In a small toy gearbox, this gear passes the drive from one pinion to the next wheel. It turns freely at about 280 rpm on a 3 mm steel shaft, which itself turns at 30 rpm the same way.

Distances run along that shaft from the end of a fixed-length sleeve:
- The next gear on the shaft begins at 7.3 mm.
- Both mating gears turn on a parallel shaft 10.45 mm away, set 0.05 mm closer than nominal. They are acetal, module 0.5, 20°.
- Driving pinion: 9 teeth, profile shift +0.4, reaching from the sleeve's end to 4.8 mm.
- Driven wheel: 30 teeth, shift −0.3, from 4.95 to 6.55 mm.
- Torque when stalled: 12.5 mN m.
- Light grease, no other lubrication.
- 10,000 a year.

The nominal centre distance of 10.5 mm at module 0.5 means 42 teeth in each pair. That gives a wheel of 33 teeth against the 9, and a pinion of 12 against the 30. Their profile shifts, −0.4 and +0.3, cancel those of their mates.

Both mates are acetal, so this gear is nylon, PA6: unlike plastics wear less on each other. Wheel and pinion are moulded as one, so no joint between them can slip.

The wheel is 1.6 mm wide at the sleeve's end. The pinion runs on to a total length of 7 mm, past the whole driven wheel, and leaves 0.15 mm free at each end. Stalled, its teeth carry 12.5 / 3 = 4.2 N, or 4.2 / (1.6 × 0.5 × 0.3) = 17 MPa with a form factor of about 0.3.

The bore is 3.15 mm, a running fit, with a 0.3 mm lead-in at the flat face.

The part in FreeCAD (millimetres):

```python
"""Idler gear. Runs free on the output shaft."""

import math
import FreeCAD as App
import Part
from FreeCAD import Vector

LEAD_IN = 0.3
MODULE, PRESSURE_ANGLE, BACKLASH, ADDENDUM, DEDENDUM = 0.5, math.radians(20), 0.1, 0.95, 1.2
BIG_WHEEL = (33, -0.4)
IDLER_PINION = (12, 0.3)
WHEEL_T = 1.6
ROOT_R = 0.12
RUNNING_FIT = 0.15
IDLER_L = 7
SHAFT_D = 3


def polar(r, angle):
    return Vector(r * math.cos(angle), r * math.sin(angle), 0)


def half_tooth(gear, r):
    """Half the angle that an involute tooth takes at radius r."""
    teeth, shift = gear
    base = MODULE * teeth / 2 * math.cos(PRESSURE_ANGLE)
    roll = math.acos(min(base / r, 1))
    at_pitch = (math.pi / 2 + 2 * shift * math.tan(PRESSURE_ANGLE) - BACKLASH / MODULE / 2) / teeth
    return at_pitch + math.tan(PRESSURE_ANGLE) - PRESSURE_ANGLE - (math.tan(roll) - roll)


def spur(gear):
    """The outline of a spur gear, with a tooth on +x."""
    teeth, shift = gear
    pitch_r = MODULE * teeth / 2
    root, tip = pitch_r - MODULE * (DEDENDUM - shift), pitch_r + MODULE * (ADDENDUM + shift)
    start = max(root, pitch_r * math.cos(PRESSURE_ANGLE))
    flank = [(r, half_tooth(gear, r)) for r in (start, (start + tip) / 2, tip)]

    # The root fillet touches the root circle and the radial line below the flank
    half = flank[0][1]
    centre_r = root + ROOT_R
    spread = math.asin(ROOT_R / centre_r)
    middle = polar(centre_r, half + spread) + polar(ROOT_R, half + spread / 2 - 3 * math.pi / 4)
    fillet = [
        (root, half + spread),
        (middle.Length, math.atan2(middle.y, middle.x)),
        (centre_r * math.cos(spread), half),
    ]
    side = fillet + flank

    pitch = 2 * math.pi / teeth
    curves = []
    for i in range(teeth):
        turn = i * pitch
        a = [polar(r, turn - angle) for r, angle in side]
        b = [polar(r, turn + angle) for r, angle in side]
        next_root = polar(root, turn + pitch - side[0][1])
        curves += [
            Part.Arc(a[0], a[1], a[2]),
            Part.LineSegment(a[2], a[3]),
            Part.Arc(a[3], a[4], a[5]),
            Part.Arc(a[5], polar(tip, turn), b[5]),
            Part.Arc(b[5], b[4], b[3]),
            Part.LineSegment(b[3], b[2]),
            Part.Arc(b[2], b[1], b[0]),
            Part.Arc(b[0], polar(root, turn + pitch / 2), next_root),
        ]
    return Part.Face(Part.Wire([c.toShape() for c in curves]))


def bore(part, d):
    """A through bore, with a lead-in at the flat face."""
    part = part.cut(Part.makeCylinder(d / 2, IDLER_L + 2, Vector(0, 0, -1)))
    return part.cut(Part.makeCone(d / 2 + LEAD_IN, d / 2, LEAD_IN))


wheel = spur(BIG_WHEEL).extrude(Vector(0, 0, WHEEL_T))
pinion = spur(IDLER_PINION).extrude(Vector(0, 0, IDLER_L))
part = wheel.fuse(pinion).removeSplitter()

result = bore(part, SHAFT_D + RUNNING_FIT)
Part.show(result)
```
